A hand truck's load strap runs behind each front rail on its way from the reel to the load. It needs something there that stops it from dropping down the rail when slack. The rail is an upright 25 mm steel tube, and the strap is 50 mm wide and 2 mm thick, on edge.

The strap arrives with its buckle already sewn on, a 64 mm tall hook at one end and a 71 mm tall eye at the other, and it must be possible to fit and replace it without cutting anything. Round a wide load, the strap also pulls backward, away from the rail, with up to 125 N; allow for 1.5 times that. The frame is powder coated and lives outdoors. Two per truck, so 4,000 a year.

The buckle won't thread through a closed loop of sensible size, so this is a hook: welded to the rail at its lower end and open at the top. The strap slips in edgewise through a 3.5 mm gap. Inside, the hook is 56 mm high and 17.5 mm deep, which leaves the strap free to run.

Being open, it works as a cantilever. The strap's 125 N acts 32 mm above the lower arm, which gives 4,000 Nmm. In 8 mm rod that is 80 MPa. If the strap bears only with its top edge, it is 142 MPa, or 213 at 1.5 times, still under the 235 of mild steel S235. A 5 mm wire would already see 326 MPa with the load at mid-height.

The rod is bent with a 4 mm inside radius, which soft steel takes, and coated with the frame.

The part in FreeCAD (millimetres):

```python
"""Strap keeper. Its lower end is welded to the rail. The strap slips in edgewise through the gap at its top, and bears on it round a wide load."""

import math

import FreeCAD as App
import Part
from FreeCAD import Vector

RAIL_D = 25
KEEPER_WIRE, KEEPER_R, KEEPER_H, KEEPER_Y = 8, 8, 64, 34
KEEPER_GAP = 3.5
RAIL_R = RAIL_D / 2

half = KEEPER_H / 2
bend_y = KEEPER_Y - KEEPER_R
bend_z = half - KEEPER_R
bend_mid = KEEPER_R * math.sqrt(0.5)

start = Vector(0, RAIL_R, -half)
low_in = Vector(0, bend_y, -half)
low_mid = Vector(0, bend_y + bend_mid, -bend_z - bend_mid)
low_out = Vector(0, KEEPER_Y, -bend_z)
top_out = Vector(0, KEEPER_Y, bend_z)
top_mid = Vector(0, bend_y + bend_mid, bend_z + bend_mid)
top_in = Vector(0, bend_y, half)
end = Vector(0, RAIL_R + KEEPER_GAP, half)

path = Part.Wire([
    Part.LineSegment(start, low_in).toShape(),
    Part.Arc(low_in, low_mid, low_out).toShape(),
    Part.LineSegment(low_out, top_out).toShape(),
    Part.Arc(top_out, top_mid, top_in).toShape(),
    Part.LineSegment(top_in, end).toShape(),
])

profile = Part.Wire(Part.Circle(start, Vector(0, 1, 0), KEEPER_WIRE / 2).toShape())
result = path.makePipeShell([profile], True, False)
Part.show(result)
```
